Please design the shell that holds a tracker's Bluetooth module on the side of a printed carrier. A deep lid, made separately, closes its outer side.

Datum: the carrier's top face and the pan axis, x outward. The carrier's side is a flat wall at x = 40, 35.5 mm high. Its top has two M3 inserts at x = 30, y = −22 and 2. The tracker's housing rises past that top, with its side at x = 21. The module is 37 x 16 x 4.6 mm and is taped in. A board of 45 x 28 mm must fit over it, partly in the lid. The lid is 64.4 x 44.4 mm outside, with screw posts 58 x 38 apart that take 2.2 mm tapping screws, 16 long, 7 of that in the lid. One lead enters from below through a grommet for a 6 mm hole.

People lean on the box: 50 N downward, at worst on the lid's outer upper edge, about 72 from the axis. Dry outdoor use, 300 a year.

The hand decides the mounting. The load acts about 42 mm outside the screws, and a flange alone would pry at them over the carrier's edge. So a heel, 6 mm wide and 30 high, runs down the carrier's side with 0.2 mm of play. Its foot takes about 50 x 42 / 30 = 70 N and spares the 4 mm flange.

The shell is PETG, 68 x 48 mm and 12 deep, and leans 14 degrees, with its foot outward. The back is 2 mm thick and the rim 3.8, so the lid's wall stands on it. Posts in the corners carry the lid's screws, which enter from behind; their heads sink 3 mm. Two tabs, 4 mm proud of the rim at the ends, guide the lid into place.

Between the posts there are 51 x 31 mm for the board. The grommet's hole is in the lower wall. The shell is printed with its opening down, on supports, so flange and heel grow upward from the back.

CAD program (build123d, mm):

```python
"""Bluetooth box, in its own leaning frame: x into the box from its back, y along it with 0 at the pan axis, z up the back with 0 at its upper edge.

BOX places it on the tracker: x from the pan axis, z from the tracker's underside, which lies arm_z below the carrier's top face.
"""

from build123d import *

CLEAR = {1.6: 1.8, 2: 2.2, 2.5: 2.7, 3: 3.4, 6.35: 6.8}
SUNK_HEAD = {2: (4.5, 1.3), 2.5: (5.6, 1.5), 3: (6.7, 2)}  # ISO 10642: across, key
print_play = 0.2
carrier_x = (-69, 40)
arm_z = 24.5
arm_thickness = 4.5
box_x, box_lean, box_y, box_height, box_depth, box_corner, box_wall = 41.5, 14, (-50, 18), 48, 12, 4, 2
lid_inset = 1.8
box_tab = (13, 4)
box_post_d = 6
box_screw_inset = 5
flange_x, flange_y, flange_screws = 21.5, (-32, 9), [(30, -22), (30, 2)]
box_heel = (11, 6, 30)  # it bears on the carrier's side and spares the flange
box_plug_at, box_plug_d = (7, -37), 6  # depth into the box, y
UP = (Align.CENTER, Align.CENTER, Align.MIN)


def rod(at, d, length, way=(0, 0, 1), mode=Mode.ADD):
    with Locations(Plane(at, z_dir=way)):
        Cylinder(d / 2, length, align=UP, mode=mode)


def drill(points, d, depth, way=(0, 0, -1), point=False):
    for at in points:
        rod(at, d, depth, way, Mode.SUBTRACT)
        if point:
            with Locations(Plane(at, z_dir=way).offset(depth)):
                Cone(d / 2, 0, 0.18 * d, align=UP, mode=Mode.SUBTRACT)


def sink(points, d, way=(0, 0, -1)):
    """90 degree countersinks, d across at the face."""
    for at in points:
        with Locations(Plane(at, z_dir=way)):
            Cone(d / 2, 0, d / 2, align=UP, mode=Mode.SUBTRACT)


def span(x, y, corner=0, mode=Mode.ADD):
    """A rectangle between two x and two y, in the sketch that is being drawn."""
    with Locations((sum(x) / 2, sum(y) / 2)):
        if corner:
            RectangleRounded(abs(x[1] - x[0]), abs(y[1] - y[0]), corner, mode=mode)
        else:
            Rectangle(abs(x[1] - x[0]), abs(y[1] - y[0]), mode=mode)


def raise_(sketch, z0, z1, mode=Mode.ADD, plane=Plane.XY):
    extrude(plane.offset(z0) * sketch, amount=z1 - z0, dir=plane.z_dir, mode=mode)


ACROSS = Plane(origin=(0, 0, 0), x_dir=(1, 0, 0), z_dir=(0, -1, 0))  # sketches in x and z; their depth runs toward -y
BOX = Pos(box_x, 0, arm_z + arm_thickness) * Rot(0, -box_lean, 0)
box_screws = [(y, z) for y in (box_y[0] + box_screw_inset, box_y[1] - box_screw_inset) for z in (-box_screw_inset, box_screw_inset - box_height)]


def box_outline(inset):
    with BuildSketch() as outline:
        span((box_y[0] + inset, box_y[1] - inset), (inset - box_height, -inset), max(box_corner - inset, 1))
    return outline.sketch


middle = -box_height / 2
with BuildPart() as box:
    raise_(box_outline(0), 0, box_depth, plane=Plane.YZ)
    chamfer(box.faces().sort_by(Axis.X)[0].edges(), 1)
    with BuildSketch(ACROSS.offset(-box_y[1])):  # tabs that guide the lid
        Polygon((box_depth, middle - box_tab[0] / 2 - 2), (box_depth + box_tab[1], middle - box_tab[0] / 2 + 1), (box_depth + box_tab[1], middle + box_tab[0] / 2 - 1), (box_depth, middle + box_tab[0] / 2 + 2), align=None)
    extrude(amount=box_y[1] - box_y[0])
    raise_(box_outline(lid_inset - print_play), box_depth, box_depth + box_tab[1], Mode.SUBTRACT, Plane.YZ)
    with Locations(Rot(0, box_lean, 0)):  # the flange lies level
        with Locations((flange_x - box_x, flange_y[0], -arm_thickness)):
            Box(box_x - flange_x + 2, flange_y[1] - flange_y[0], arm_thickness - 0.5, align=Align.MIN)
        with Locations((carrier_x[1] + print_play - box_x, sum(flange_y) / 2, -arm_thickness)):
            Box(*box_heel, align=(Align.MIN, Align.CENTER, Align.MAX))
    with BuildSketch(mode=Mode.PRIVATE) as room:  # a post stands in each corner
        add(box_outline(lid_inset + box_wall))
        with Locations(*box_screws):
            Circle((box_post_d + 1) / 2, mode=Mode.SUBTRACT)
        fillet(room.vertices(), 1)
    raise_(room.sketch, box_wall, box_depth, Mode.SUBTRACT, Plane.YZ)
    drill([(0, y, z) for y, z in box_screws], CLEAR[2] + 0.3, box_depth, (1, 0, 0))
    drill([(0, y, z) for y, z in box_screws], 4.6, 3, (1, 0, 0))
    drill([(*box_plug_at, -box_height)], box_plug_d, lid_inset + box_wall + 1, (0, 0, 1))
    way = Vector(0, 0, -1).rotate(Axis.Y, box_lean)
    heads = [(BOX.inverse() * Pos(x, y, arm_z + arm_thickness - 0.5)).position for x, y in flange_screws]
    drill(heads, CLEAR[3], arm_thickness, way)
    sink(heads, SUNK_HEAD[3][0], way)

result = box.part
```
